A motor's optical encoder hangs on a thin spring plate. Between that plate and the motor's end shield goes a support that a fitter can rotate to set the zero, then lock. The floor of the shield's recess is z = 0.

Interfaces:
- Recess: 56 mm diameter, 1.5 mm deep, with a 45 mm hole through its floor.
- Three bought clamps, 10 mm across, screwed to the shield on radius 31 at 90°, 210° and 330°. Their feet are 1.5 mm long and stand on the shield's face; their rims must press on the support first.
- Spring plate: underside at z = 7, fixed by two M3 x 6 screws at (±23, 0) through 6.5 mm pads. It must be free to flex elsewhere.
- Two screw heads, 5.6 mm across, hang 2.4 mm below the plate at (0, ±15.5).
- A 20 mm shaft turns through the middle.

The loads are the encoder's body, 55 g, and the clamps' grip, up to 1 kN a screw. Build rate: 3,000 a year.

Rotation in a round recess asks for a turned part. The encoder weighs little, so the clamps decide the material: each laps about 10 mm² of the ring, and 1 kN there makes 100 MPa. 6061-T6 yields at about 240 MPa, so tube of that alloy will do. The outside is 55.9 mm: it turns freely yet stays centred. A 0.5 mm chamfer clears the recess's corner.

The ring is 3.1 mm thick under the clamps. It stands 1.6 mm above the shield's face, 0.1 mm more than the clamps' feet, so the rims press on the ring before the feet touch down. They overlap it by about 2 mm.

Two lands, 6.5 mm wide, are left at full height when the rest is milled away. They match the spring plate's pads and leave 3.9 mm of free space under its leaves. Their M3 holes go right through, which makes tapping easy; the screws end inside the 7 mm height.

The 40 mm bore clears the hanging screw heads. Between clamps and lands the ring can turn about 15° each way for the fine setting.

CAD program (CadQuery, mm):

```python
"""Encoder ring."""

from math import cos, radians, sin
import cadquery as cq

SPIGOT_PLAY = 0.1
LEAD_IN = 0.5
MOUNT_RING_D = 56
MOUNT_RING_BORE = 40
MOUNT_RING_T = 3.1
POST_R, POST_D, POST_TOP = 23, 6.5, 7


def polar(r, angle):
    return r * cos(radians(angle)), r * sin(radians(angle))


def circle_of(r, count, first=0):
    return [polar(r, first + 360 * k / count) for k in range(count)]


POSTS = circle_of(POST_R, 2)

ring = (
    cq.Workplane("XY")
    .circle((MOUNT_RING_D - SPIGOT_PLAY) / 2)
    .extrude(POST_TOP)
    .faces("<Z")
    .edges()
    .chamfer(LEAD_IN)
    .faces(">Z")
    .workplane(origin=(0, 0, 0))
    .hole(MOUNT_RING_BORE)
)

# Two lands are left standing for the flexure
ring = ring.cut(
    cq.Workplane("XY")
    .workplane(offset=MOUNT_RING_T)
    .rarray(1, MOUNT_RING_D + POST_D, 1, 2)
    .box(MOUNT_RING_D, MOUNT_RING_D, POST_TOP, centered=(True, True, False))
)

ring = (
    ring.faces(">Z")
    .workplane(origin=(0, 0, 0))
    .pushPoints(POSTS)
    .hole(3)
)

result = ring
```
